Please design the guide for the two jaws of a gripper. Datum: middle of its underside, X along the travel, Z up, in mm.

Each jaw's foot is 52 long and fills one side of the mid-plane out to y 9.49. Its sole is at z 13.515, its top at 29.5. A groove in its outer face runs from z 17.985 to 24.515, with its floor at y 6.25. Jaws travel 13 each, within x ±32.5.

A key, 24 x 10.16 x 2.5, lies in the middle with its top at z 14.9. Two M2 screws hold it down at (±9, 0). Below stands the housing, 52 x 32, with M3 threads at (-23, -3.3), (16, -1.2) and (23, -3.3), and 3 mm dowels at (-23, -9) and (18, -9). Two shafts end in it. At (0, 0): gear 17.7 across up to z 0.5, bearing 14 across up to z 11, pinion 7.4 across up to z 19.8. At (-12.3, -5.5): gear 11.3 across up to z 0.6, bearing 9 across up to z 7.

Switches need T-grooves along both sides: neck 5.2, width 6.4, depth 4.4. Grease must go in from outside.

One jaw may bring 325 N upward, and 13, 8 and 13 N m about X, Y and Z. Light weight matters. 3,000 a year.

The section is the same from end to end, grooves included, so this is a sawn length of 6061 extrusion with the guide finished by milling. It is hard anodised as the running surface. The coat grows 0.0125 mm a face, and the guide is milled that much wider.

The slot is 19 mm wide with a rib on each wall, 6.5 mm high and 3 mm proud. At 8 N m the rib's end pressure is 6 x 8,000 / 52² / 2.7 = 6.6 MPa. 13 N m about X bends a wall, 6 mm thick at the floor, with 13,000 / (52 x 6² / 6) = 42 MPa.

The M3 screws go down from the slot's floor into counterbores, under the jaws, so no flange is needed outside. Both upper bearing seats are cut from below, 0.15 mm deeper than the bearings need, which gives the shafts their end play. A shallow pocket in the floor locates the key. Each flank has an M2.5 port that leads through the rib by a 1.2 mm hole. Two pockets in the underside, 10 mm deep, save weight.

CAD program (CadQuery, mm):

```python
"""Guide head."""

import math
import cadquery as cq

LENGTH, WIDTH = 65, 32
HOUSING_H = 64
LEAD_IN = 0.3  # chamfer at the mouth of every seat
SLIP = 0.02
PLAY = 0.02  # of the key along its pocket; half as much across
PITCH = {2: 0.4, 2.5: 0.45, 3: 0.5, 4: 0.7, 10: 1}  # of the metric threads
MODULE = 0.5
WHEEL_TEETH = 30
SPUR_TEETH = 20
OUTPUT_TEETH = 34
WORM_D = 11
WORM_AT = (7.5, 55)  # y, z of the worm that drives the wheel shaft; z from the housing's underside
WHEEL_Y = WORM_AT[0] - (WORM_D + MODULE * WHEEL_TEETH) / 2
WHEEL_AT = (-math.sqrt((MODULE * (SPUR_TEETH + OUTPUT_TEETH) / 2) ** 2 - WHEEL_Y**2), WHEEL_Y)  # x, y
SMALL_BEARING = (4, 9, 4)
QUILL_BEARING = (7, 14, 5)
SHAFT_Z = 45  # the wheel shaft's lower end, from the housing's underside
JOURNAL_L = SMALL_BEARING[2]
CHAMBER_Z = SHAFT_Z + JOURNAL_L  # the gear chamber's floor
WHEEL_SHAFT_L = 26
END_PLAY = 0.15
QUILL_Z = 38.5
QUILL_SEAT_DEPTH = QUILL_BEARING[2] + 0.3  # of the lower bearing's seat, in the housing
QUILL_BEARINGS = (CHAMBER_Z - QUILL_SEAT_DEPTH - QUILL_Z, 31.5)
OUTPUT_ROOM = 18.6
QUILL_ROOM = 10
RELIEF_D, RELIEF_DEPTH = 7.5, 0.6  # over the small bearing, clear of its inner ring
HEAD_SCREWS = [(-23, -3.3), (16, -1.2), (23, -3.3)]
HEAD_DOWELS = [(-23, -9), (18, -9)]
HEAD_DOWEL = (3, 10)
POCKET_R = 3.2
SMALL_THREAD = 4  # depth of the M2 threads for the guide key
HEAD_H, HEAD_TOP_W, FLANK_R = 29.5, 24.6, 75
SLOT_W, SLOT_FLOOR = 19, 13.5
RIB_GAP, RIB_FROM, RIB_TO, RIB_EDGE = 13, 18, 24.5, 0.3
SENSOR_Z, SENSOR_W, SENSOR_NECK, SENSOR_DEPTH, SENSOR_LIP = 5, 6.4, 5.2, 4.4, 1  # T-slot 8 for proximity switches
GREASE_Z, GREASE_MOUTH, GREASE_MOUTH_Y = 22.5, 3, 13
GREASE_PLUG, GREASE_THREAD, GREASE_WAY = (2.5, 4), 4.7, 1.2
GEAR_ROOM_H, SPUR_ROOM = 1, 12  # under the sensor groove
HEAD_BORE, HEAD_COUNTERBORE, HEAD_SCREW_Z = 3.4, 6, 8.5
HEAD_DOWEL_DEPTH = 5
HEAD_POCKETS, HEAD_POCKET, HEAD_POCKET_DEPTH = [(-17.5, 6.9), (17.5, 6.9)], (14, 7), 10  # for weight
GUIDE_PLAY = 0.03
CHANNEL_W = 5.1
KEY_L = 24
KEY_W = 2 * (CHANNEL_W - 2 * GUIDE_PLAY / 3)
KEY_Z, KEY_POCKET_R = 12.4, 1.6
KEY_SCREWS = [(-9, 0), (9, 0)]


def turned(points):
    """A solid of revolution about Z from (diameter, z) corners."""
    return (
        cq.Workplane("XZ")
        .polyline([(d / 2, z) for d, z in points])
        .close()
        .revolve(360, (0, 0, 0), (0, 1, 0))
    )


def point_of(d):
    """Length of a carbide drill's point."""
    return d / 2 * math.tan(math.radians(20))


def tap_drill(d, depth):
    """Diameter and depth of the hole under a thread."""
    return d - PITCH[d], depth + 2 * PITCH[d]


def tapped(d, depth):
    """A blind tapped hole, down from z = 0."""
    core, deep = tap_drill(d, depth)
    return turned([(0, 0), (d, 0), (d, -depth), (core, -depth), (core, -deep), (0, -deep - point_of(core))])


def ream_drill(d, depth):
    """Diameter and depth of the hole that a reamer follows."""
    return round(d - 0.2, 1), depth + 0.6


def reamed(d, depth):
    """A blind dowel hole with its lead-in and the end of its pilot hole."""
    core, deep = ream_drill(d, depth)
    return turned([(0, 0), (d + 2 * LEAD_IN, 0), (d, -LEAD_IN), (d, -depth), (core, -depth), (core, -deep), (0, -deep - point_of(core))])


def seat(d, depth):
    """A flat-bottomed seat with its lead-in."""
    return turned([(0, 0), (d + 2 * LEAD_IN, 0), (d, -LEAD_IN), (d, -depth), (0, -depth)])


def from_below(tool, x, y, z):
    """A hole turned over to go up from a point."""
    return tool.rotate((0, 0, 0), (1, 0, 0), 180).translate((x, y, z))


def mirrored(points):
    """The same corners on the other side, in reverse order."""
    return [(-y, z) for y, z in points[::-1]]


def sensor_groove():
    """The corners of one groove, from its lower lip to its upper."""
    side, back, lip = WIDTH / 2, WIDTH / 2 - SENSOR_DEPTH, WIDTH / 2 - SENSOR_LIP
    neck, wide = SENSOR_NECK / 2, SENSOR_W / 2
    slope = lip - (wide - neck)
    return [(y, SENSOR_Z + z) for y, z in ((side, -neck), (lip, -neck), (slope, -wide), (back, -wide), (back, wide), (slope, wide), (lip, neck), (side, neck))]


def head_outline():
    """The head's section with its sensor grooves, without the guide."""
    right = [(WIDTH / 2, 0), *sensor_groove()]
    left = mirrored(right)
    return (
        cq.Workplane("YZ", origin=(-LENGTH / 2, 0, 0))
        .polyline(right)
        .radiusArc((HEAD_TOP_W / 2, HEAD_H), -FLANK_R)
        .lineTo(-HEAD_TOP_W / 2, HEAD_H)
        .radiusArc(left[0], -FLANK_R)
        .polyline(left[1:], includeCurrent=True)
        .close()
    )


def guide_corners():
    """The guide slot's section, from the floor's corner up one wall."""
    wall, tip = SLOT_W / 2, RIB_GAP / 2
    return [(wall, SLOT_FLOOR), (wall, RIB_FROM), (tip, RIB_FROM), (tip, RIB_TO - RIB_EDGE), (tip + RIB_EDGE, RIB_TO), (wall, RIB_TO), (wall, HEAD_H)]


QUILL_SEAT_Z, WHEEL_SEAT_Z = (z + END_PLAY - HOUSING_H for z in (QUILL_Z + QUILL_BEARINGS[1] + QUILL_BEARING[2], SHAFT_Z + WHEEL_SHAFT_L))

head = head_outline().extrude(LENGTH)
guide = (
    cq.Workplane("YZ", origin=(-LENGTH / 2, 0, 0))
    .polyline(guide_corners() + mirrored(guide_corners()))
    .close()
    .extrude(LENGTH)
)
head = head.cut(guide)
head = (
    head.edges()
    .filter(
        lambda e: abs(e.Center().x) > LENGTH / 2 - 0.01
        and abs(e.Center().y) < SLOT_W / 2 + 0.01
        and e.Center().z > SLOT_FLOOR - 0.01
    )
    .chamfer(LEAD_IN)
)

# Pocket and threads for the guide key
key_pocket = (
    cq.Workplane("XY", origin=(0, 0, KEY_Z))
    .rect(KEY_L + PLAY, KEY_W + PLAY / 2)
    .extrude(SLOT_FLOOR - KEY_Z)
    .edges("|Z")
    .fillet(KEY_POCKET_R)
)
head = head.cut(key_pocket)
for x, y in KEY_SCREWS:
    head = head.cut(tapped(2, SMALL_THREAD).translate((x, y, KEY_Z)))

# Underside: gear chamber and the upper bearings
gear_room = (
    cq.Workplane("XY")
    .circle(OUTPUT_ROOM / 2)
    .extrude(GEAR_ROOM_H)
    .moveTo(*WHEEL_AT)
    .circle(SPUR_ROOM / 2)
    .extrude(GEAR_ROOM_H)
)
head = head.cut(gear_room)
for x, y in HEAD_POCKETS:
    pocket = (
        cq.Workplane("XY", origin=(x, y, 0))
        .rect(*HEAD_POCKET)
        .extrude(HEAD_POCKET_DEPTH)
        .edges("|Z")
        .fillet(POCKET_R)
    )
    head = head.cut(pocket)

head = head.cut(from_below(seat(QUILL_BEARING[1], QUILL_SEAT_Z - GEAR_ROOM_H), 0, 0, GEAR_ROOM_H))
head = head.cut(
    cq.Workplane("XY", origin=(0, 0, GEAR_ROOM_H))
    .circle(QUILL_ROOM / 2)
    .extrude(KEY_Z - GEAR_ROOM_H)
)
head = head.cut(from_below(seat(SMALL_BEARING[1], WHEEL_SEAT_Z - GEAR_ROOM_H), *WHEEL_AT, GEAR_ROOM_H))
head = head.cut(
    cq.Workplane("XY", origin=(*WHEEL_AT, GEAR_ROOM_H))
    .circle(RELIEF_D / 2)
    .extrude(WHEEL_SEAT_Z - GEAR_ROOM_H + RELIEF_DEPTH)
)
for x, y in HEAD_DOWELS:
    head = head.cut(from_below(reamed(HEAD_DOWEL[0] + SLIP, HEAD_DOWEL_DEPTH), x, y, 0))
head = (
    head.copyWorkplane(cq.Workplane("XY", origin=(0, 0, SLOT_FLOOR)))
    .pushPoints(HEAD_SCREWS)
    .cboreHole(HEAD_BORE, HEAD_COUNTERBORE, SLOT_FLOOR - HEAD_SCREW_Z, SLOT_FLOOR)
)

# Grease ports through the ribs, M2.5
grease_port = (
    cq.Workplane("XY")
    .circle(GREASE_MOUTH / 2)
    .extrude(WIDTH / 2 - GREASE_MOUTH_Y)
    .union(tapped(GREASE_PLUG[0], GREASE_THREAD))
    .union(cq.Workplane("XY").circle(GREASE_WAY / 2).extrude(-GREASE_MOUTH_Y))
)
for side in (-1, 1):
    head = head.cut(
        grease_port.rotate((0, 0, 0), (1, 0, 0), -90 * side).translate((0, side * GREASE_MOUTH_Y, GREASE_Z))
    )

result = head
```
